In a robot vacuum, air passes from a removable dust box into a fixed suction duct, and the joint between them must seal each time the box is pushed home. Work from the centre of the duct's end face.

That face measures 48 × 17.6 mm outside, with an opening of 44 × 14.2 mm. Opposite, parallel and 2.6 mm away when the box is latched, is the box's flat wall. Its air hole runs from 20.5 mm left of the centre to 0.5 mm right, and 6.4 mm up and down.

The box arrives square to the face and doesn't slide across it. Suction is 2.7 kPa, with fine dust about. The seal stays on the duct. We need 100,000 a year.

The box comes straight on, so a soft face seal is enough and nothing rubs it. Foam 3.5 mm thick is pressed to 2.6 mm, about a quarter, which takes up moulding scatter without pushing hard against the box's latch.

The frame keeps the duct's outside size of 48 × 17.6 mm. Its band is 3 mm wide, more than the duct's walls, so that the soft frame is easier to handle. The glue holds only on those walls, 2 mm wide at the sides and 1.7 mm above and below; the rest of the band overhangs the duct's opening. The band covers the air hole's upper and lower edges by 0.6 mm, a small loss of area. Beyond the hole, 2.4 mm of foam still faces the box above and below. Only the outer 1.7 mm of it has the duct's wall behind it and is pressed, so that is the land to count on for the seal.

A flat frame with rounded corners is cut from sheet in one stroke of a steel-rule die.

The model, in CadQuery:

```python
"""Duct gasket."""

import cadquery as cq

DUCT_X0 = -84
DUCT_X1 = -36
DUCT_Z0 = 42.4
DUCT_Z1 = 60

w, h = DUCT_X1 - DUCT_X0, DUCT_Z1 - DUCT_Z0

opening = cq.Workplane("XY").rect(w - 6, h - 6).extrude(3.5).edges("|Z").fillet(1.5)
result = cq.Workplane("XY").rect(w, h).extrude(3.5).edges("|Z").fillet(2).cut(opening)
```
